This shaft turns a gearmotor's rotation into the push that closes a gripper, at up to 460 rpm, with 100 m of water in front and air behind. Take the housing's front face as zero and forward as positive. Two seals for a 12 mm shaft lie between -6 and -20.5 mm. Two 8 x 22 x 7 bearings fill -25 to -39, followed by a 2.5 mm spacer and a thin M8 x 1 nut. A coupling's 6 mm blind bore starts at -48.5 and ends at -55.5, with its set screw at -52. In front, a bronze nut of 11.8 mm outside diameter works between 40 and 99.4 mm and must push 600 N. About 0.6 N m is available after seal friction. The shaft is fitted from the bearings' side. Two a year.

Water on one side and a sliding nut on the other point to stainless steel 316, turned on centres, with the seal land ground, hardened and polished last. Plain 316 is too soft for that land: it has about 200 HV, where seal lips under pressure ask for 45 HRC, about 450 HV, or they wear a groove and leak. So the shaft is surface-hardened at low temperature after grinding, to about 1000 HV and at least 0.02 mm deep, which keeps its size and its resistance to seawater; only a light polish follows.

The thread is M8 x 1.25. With a friction of 0.15 it needs about 0.5 N m for 600 N, within the 0.6 available, and its lead angle of 3.2 degrees holds the grip with the power off. It runs from 37 to 100 mm, so the nut stays on full thread.

Water adds 113 N on the 12 mm land. Taken as a free cantilever 125 mm long with a 6.5 mm core, the screw buckles at about 2.6 kN, against 713 N.

The thread enters through the seals first. At 8 mm it passes their 12 mm lips freely, and a 15 degree ramp then opens them onto the land. Behind the bearings come the M8 x 1 thread and a 6 mm stub with a flat for the set screw.

The part in CadQuery (millimetres):

```python
"""Lead screw. Goes in nose first from the bearings' side; its land is plunge-ground, then surface-hardened at low temperature to about 1000 HV, at least 0.02 mm deep, and lightly polished. Its thread runs out on the plain shank, with no relief."""

import math
import cadquery as cq

SHAFT_D = 12
SEAL_RAMP = 15
BEARING_BORE = 8
BEARING_W = 7
BEARING_Z = -25
BEARING_END = BEARING_Z - 2 * BEARING_W
STUB_D = 6
STUB_FLAT = 2.5
STUB_FLAT_L = 6
STUB_START = -48
STUB_END = -55
LEAD_D = 8
LEAD_LAND = 14
LEAD_REACH = 100
LEAD_IN = 0.3
CENTRE_D = 2.5
CENTRE_DEEP = round(CENTRE_D / 2 / math.tan(math.radians(30)), 2)


def turn(corners):
    """Revolves corners (diameter, z), or (diameter, z, chamfer), about z."""
    spots, points = [cq.Vector(c[0] / 2, c[1]) for c in corners], []
    for k, c in enumerate(corners):
        ends = (spots[k - 1], spots[(k + 1) % len(spots)])
        points += [spots[k] + (end - spots[k]).normalized() * c[2] for end in ends] if len(c) == 3 else [spots[k]]
    return cq.Workplane("XZ").polyline([(p.x, p.y) for p in points]).close().revolve(360, (0, 0), (0, 1))


def centre_hole(end):
    """Corners of a 60 degree centre in a shaft's end at that height, from its rim to the axis."""
    return [(CENTRE_D, end), (0, end - math.copysign(CENTRE_DEEP, end))]


def seal_ramp(large, small, z):
    """Corners of the slow taper that leads a seal's lip up to its land, from the land's end at that height."""
    return [(large, z), (small, z + round((large - small) / 2 / math.tan(math.radians(SEAL_RAMP)), 1))]


LOCK_THREAD = (STUB_START, BEARING_END - 2)
SHAFT_TAIL = [*centre_hole(STUB_END)[::-1], (STUB_D - 0.02, STUB_END, 0.4), (STUB_D - 0.02, STUB_START), (8, STUB_START, 0.6), (8, LOCK_THREAD[1]), (6.5, LOCK_THREAD[1]),
              (6.5, BEARING_END), (BEARING_BORE, BEARING_END), (BEARING_BORE, BEARING_Z), (SHAFT_D, BEARING_Z, LEAD_IN)]


def stub_flat():
    return (
        cq.Workplane("XY", origin=(STUB_FLAT, 0, STUB_END))
        .box(2, STUB_D, STUB_FLAT_L, centered=(False, True, False))
    )


part = turn([*SHAFT_TAIL, *seal_ramp(SHAFT_D, LEAD_D, LEAD_LAND), (LEAD_D, LEAD_REACH, 0.8), *centre_hole(LEAD_REACH)])

result = part.cut(stub_flat())
```
